This is the part of an electronic hearing protector that goes into the ear and shuts out the noise. The user puts it in by hand.

- Ear canals from 7 to 10 mm across, none of them quite round.
- It sits on a soft tube, 4.8 mm across and 12.5 mm long, that carries the sound. The tube starts at the earbud's shoulder, which is 8.6 mm across.
- The tube's end must not touch the ear.
- It has to hold the earbud's few grams by friction alone, for hours, without hurting.
- It is thrown away when worn; 60,000 a year go out with new products.

The canal isn't round, so the seal has to shape itself. Slow-recovery polyurethane foam, once rolled thin, stays thin long enough to be pushed in, then swells.

At 11.5 mm across, the foam has 3.35 mm of wall round the tube. In a 10 mm canal that is pressed to 2.6 mm, and in a 7 mm canal to 1.1 mm, so it pushes outward in both. The length of 15 mm gives a long contact, which holds better than a narrow ring at the same pressure.

The foam runs 2.5 mm past the tube, so only foam leads into the ear. The sound passage goes on through it. The last 4 mm curve in to a rounded nose.

It is foamed directly round the tube, which bonds the two without glue. The body narrows slightly toward the back, from its widest line 11 mm up. The mould parts at that line, and both halves draw freely.

The model, in FreeCAD:

```python
"""Foam tip."""

import FreeCAD as App
import Part
from FreeCAD import Vector

TIP_D = 11.5
TIP_L = 15
TIP_NOSE = 4
TUBE_D = 4.8

nose = Part.BezierCurve()
nose.setPoles([
    Vector(TIP_D / 2, 0, TIP_L - TIP_NOSE),
    Vector(TIP_D / 2, 0, TIP_L),
    Vector(TUBE_D / 2 + 0.4, 0, TIP_L),
])
sides = Part.makePolygon([
    Vector(TUBE_D / 2 + 0.4, 0, TIP_L),
    Vector(TUBE_D / 2, 0, TIP_L),
    Vector(TUBE_D / 2, 0, 0),
    Vector(TIP_D / 2 - 0.4, 0, 0),
    Vector(TIP_D / 2, 0, TIP_L - TIP_NOSE),
])
profile = Part.Face(Part.Wire([nose.toShape()] + sides.Edges))
tip = profile.revolve(Vector(0, 0, 0), Vector(0, 0, 1), 360)

bottom_edges = [
    e for e in tip.Edges
    if isinstance(e.Curve, Part.Circle) and abs(e.Curve.Center.z) < 1e-6
]
outer_edge = max(bottom_edges, key=lambda e: e.Curve.Radius)
tip = tip.makeFillet(0.6, [outer_edge])

result = tip
Part.show(result)
```
